While an electrolyzer stack is built, two pins line up its several hundred thin layers, and they stay in it afterwards; 200 a year. Heights count from the bottom plate's top face: the pin stands in a 6.2 mm blind hole that ends 14 mm down, passes layers with holes of 6.2 mm (metal and insulators) and 6.6 mm (film and plastic frames), and enters the port plate, whose 6.2 mm hole starts 4 mm above its underside. That underside lies at 406.6 mm when clamped, but 35 mm higher before pressing and up to 50 mm higher with thick layers, and must be guided even then; above it, an 8 mm blind hole ends at 470.6 mm when clamped. The layers differ by up to 285 V, the end plates are earthed, and it is 5 to 80 °C.

The pin touches live layers and earthed plates, so metal would short the cells. Pultruded glass-fibre rod insulates and comes straight, and needs only sawing to length and turning at one end.

A diameter of 6 mm leaves 0.2 mm of play in the metal layers, so each can lie at most 0.1 mm off centre.

The length of 477 mm puts 14 mm in the bottom plate and 463 mm above it. With the thickest layers, the port plate's guiding hole starts at 406.6 + 50 + 4 = 460.6 mm, so the pin's tip is already 2.4 mm inside it before pressing begins. Once the stack is clamped, 470.6 − 463 = 7.6 mm remains over the tip, for a stack that comes out low. A 1.5 mm chamfer on the upper end leads the layers and the port plate on.

CAD program (CadQuery, mm):

```python
"""Guide pin, upright; z = 0 is its lower end, 14 mm below the bottom plate's top face.
The heights named _Z count from the floor, FOOT_H below that face."""

import cadquery as cq

FOOT_H = 92
INSULATOR_T = 3
COLLECTOR_T = 10
CELLS = 138
TERMINAL_T = 4
SEPARATOR_T, CHANNEL_T, COVER_FRAME_T, MEMBRANE_T, CATHODE_T = 0.4, 0.8, 0.4, 0.2, 0.9
GUIDE_D = 6
GUIDE_SEAT = 14
GUIDE_ENTRY, GUIDE_POINT = 18, 1.5  # the pin's rise above the clamped port plate's top face, and the chamfer on its upper end
PORT_PLATE_T = 38
LOWER_COLLECTOR_Z = FOOT_H + INSULATOR_T
LOWER_TERMINAL_Z = LOWER_COLLECTOR_Z + COLLECTOR_T
CELLS_Z = LOWER_TERMINAL_Z + TERMINAL_T
POROUS_LEVEL = SEPARATOR_T + CHANNEL_T
MEMBRANE_LEVEL = POROUS_LEVEL + COVER_FRAME_T
CATHODE_LEVEL = MEMBRANE_LEVEL + MEMBRANE_T
CELL_PITCH = CATHODE_LEVEL + CATHODE_T
UPPER_TERMINAL_Z = CELLS_Z + CELLS * CELL_PITCH
UPPER_COLLECTOR_Z = UPPER_TERMINAL_Z + TERMINAL_T
PORT_PLATE_Z = UPPER_COLLECTOR_Z + COLLECTOR_T + INSULATOR_T
TOP_PLATE_Z = PORT_PLATE_Z + PORT_PLATE_T
GUIDE_L = round(TOP_PLATE_Z + GUIDE_ENTRY - FOOT_H + GUIDE_SEAT)

pin = (
    cq.Workplane("XY")
    .circle(GUIDE_D / 2)
    .extrude(GUIDE_L)
    .faces(">Z")
    .edges()
    .chamfer(GUIDE_POINT)
)

result = pin
```
